Small servo motors drive a robot's wrist by toothed belts. One such part holds each motor in the forearm and lets its belt be fitted and tightened. The origin is the motor's axis; x points towards the wrist.

- Motor: 60 mm square face, 30 mm pilot 3 mm high, four M4 threads on a 70 mm circle at 45°.
- Forearm: four lugs level with the motor's face, with M4 threads at (±12, ±35.5). The motor's body hangs between them.
- The belt's pulley, 26 mm across, begins 5 mm in front of that face.
- From its middle position the motor must move 6 mm towards the wrist, to take the endless belt, and 3 mm away, to tighten it.
- The belt pulls with about 100 N, 17 mm in front of the face.
- All screws are reached from the pulley's side.
- Two in each robot, so 2,000 a year.

With only 5 mm between the motor's face and the pulley, this has to be a flat plate. At 3 mm thick it leaves 2 mm free. Mild steel stands the screw heads' pressure each time the belt is set, and a laser cuts outline, holes and slots in one go.

It measures 62 x 80 mm: just wider than the motor, and long enough to reach over the lugs on both sides. The middle hole is 30.3 mm, so the motor's pilot places it on the plate. Four 4.5 mm holes take the motor's screws.

Four slots of the same width lie over the lugs' threads. Each runs from 6 mm behind its thread to 3 mm ahead of it, which gives exactly the travel asked for. As all four are parallel to x, the motor slides straight along the belt. The belt's moment is only 100 N × 17 mm = 1.7 N·m, which the four lug screws hold easily.

CAD program (build123d, mm):

```python
"""Motor plate. Its slots let the motor slide to tighten the belt."""

import math
from build123d import *

CLEAR = {3: 3.4, 4: 4.5, 5: 5.5, 6: 6.6, 8: 9, 10: 11, 16: 18}
MIDDLE = [(0, 0)]


def circle(d, count, start=0):
    """Spots evenly spaced on a circle."""
    return [(d / 2 * math.cos(math.radians(start + 360 * k / count)), d / 2 * math.sin(math.radians(start + 360 * k / count))) for k in range(count)]


def grid(xs, ys):
    return [(x, y) for x in xs for y in ys]


def top(z):
    return Plane.XY.offset(z)


MOTOR_PLATE = (62, 80)
MOTOR_PLATE_T = 3
MOTOR_PLATE_R = 6
MOTOR_PLATE_HOLE = 30.3
MOTOR_SLIDE = (6, 3)
MOTOR_LUGS = grid((-12, 12), (-35.5, 35.5))
SMALL_BOLTS = circle(70, 4, 45)


def outline(points, r=0, inset=0):
    """A polygon with round corners, which may be set in."""
    with BuildSketch() as shape:
        with BuildLine():
            Polyline(*points, close=True)
        make_face()
        if inset:
            offset(amount=-inset, kind=Kind.INTERSECTION)
        if r:
            fillet(shape.vertices(), r)
    face = shape.face()
    return face if face.normal_at().Z > 0 else -face


def oblong(size, r=0, at=(0, 0)):
    (w, h), (x, y) = size, at
    return outline([(x - w / 2, y - h / 2), (x + w / 2, y - h / 2), (x + w / 2, y + h / 2), (x - w / 2, y + h / 2)], r)


def stadium(start, end, d):
    with BuildSketch() as shape:
        with Locations(((start + end) / 2, 0)):
            SlotCenterToCenter(end - start, d)
    return shape.face()


def block(face, shape, height, taper=0, edge=0):
    """A shape raised from a face, with draft and a rounded top edge."""
    with BuildPart() as raised:
        extrude(shape, amount=height)
        if taper:
            draft(raised.faces().sort_by(Axis.Z)[1:-1], Plane.XY, taper)
        if edge:
            fillet(raised.faces().sort_by(Axis.Z)[-1].edges(), edge)
    return raised.part.moved(face.location)


def place(cutter, face, spots, mode=Mode.SUBTRACT):
    add([cutter.moved(face.location * Pos(*spot)) for spot in spots], mode=mode)


def bore(face, d, depth, spots=MIDDLE, above=0):
    """A flat-bottomed hole, or with depth 0 a round face; above: the stock that stands over the face."""
    place(Solid.make_cylinder(d / 2, depth + above, top(-depth)), face, spots)


MOTOR_SLOT = (-MOTOR_SLIDE[0], MOTOR_SLIDE[1], CLEAR[4])

with BuildPart() as plate:
    extrude(oblong(MOTOR_PLATE, MOTOR_PLATE_R), amount=MOTOR_PLATE_T)
    bore(top(MOTOR_PLATE_T), MOTOR_PLATE_HOLE, MOTOR_PLATE_T)
    bore(top(MOTOR_PLATE_T), CLEAR[4], MOTOR_PLATE_T, SMALL_BOLTS)
    place(block(Plane.XY, stadium(*MOTOR_SLOT), MOTOR_PLATE_T), Plane.XY, MOTOR_LUGS)

result = plate.part
```
